This piece holds a tap's valve cartridge down in the body, against seals and water that push up with about 800 N. Heights are from the cartridge's shoulder, a ring face from 22 to 27.6 mm across. The body's M32x1 thread surrounds it and ends at 13.5. Inside, the cartridge's neck, 22 mm across, goes up to 9; on it sits a loose ring, 23 mm across and 3.5 thick, which must be able to lift 2.8 mm but not escape. Its two tabs, within a radius of 10.4, have to stay within reach from above. A domed cover with an internal M32x1 thread, 4 mm long, screws on above the body; over its thread it narrows from 31 mm at 19 to 25 mm at 23. The piece is hidden in use, and service is done with ordinary tools. 20,000 are made each year.

One thread can do two jobs. I make it 17 mm long: 13.5 mm goes into the body, and the 3.5 mm left standing out carries the cover.

The nut is turned from CW617N hollow bar, and stays unplated because nobody sees it. A 24 mm recess clears the neck and the loose ring, and leaves a foot that presses on the shoulder from 24 mm outward. The recess is 15.3 mm deep: 9 for the neck, 3.5 for the ring and 2.8 for its lift. Above it the bore closes to 21.4 mm, which keeps the 23 mm ring in and lets its tabs through.

The top 3.5 mm is milled to a hexagon, 24 mm across flats, for a common spanner. Its corners measure 27.7 mm, so the cover passes over them. Both ends of the thread are chamfered by 0.7 mm.

The model, in CadQuery:

```python
"""Retaining nut."""

import math

import cadquery as cq

MOULD_PLAY = 0.3
SPLINE_H = 2.5
LIMIT_T = 3.5
SHOULDER_Z = 19.5
NECK_D = 22
NECK_TOP = 28.5
NUT_THREAD, NUT_THREAD_L, NUT_HEX, NUT_H, NUT_BORE_D = 32, 17, 24, 20.5, 21.4
LIMIT_LIFT = SPLINE_H + MOULD_PLAY               # the limit ring lifts off its splines, and stays captive under the nut
NUT_RECESS_D, NUT_RECESS_H = NECK_D + 2, NECK_TOP + LIMIT_T + LIMIT_LIFT - SHOULDER_Z

hexagon = (
    cq.Workplane("XY", origin=(0, 0, NUT_THREAD_L))
    .polygon(6, NUT_HEX / math.cos(math.pi / 6))
    .extrude(NUT_H - NUT_THREAD_L)
)

nut = (
    cq.Workplane("XY")
    .circle(NUT_THREAD / 2)
    .extrude(NUT_THREAD_L)
    .edges("%CIRCLE")
    .chamfer(0.7)
    .union(hexagon)
    .faces("<Z")
    .workplane()
    .cboreHole(NUT_BORE_D, NUT_RECESS_D, NUT_RECESS_H)    # clears the housing's neck and the limit ring
)

result = nut
```
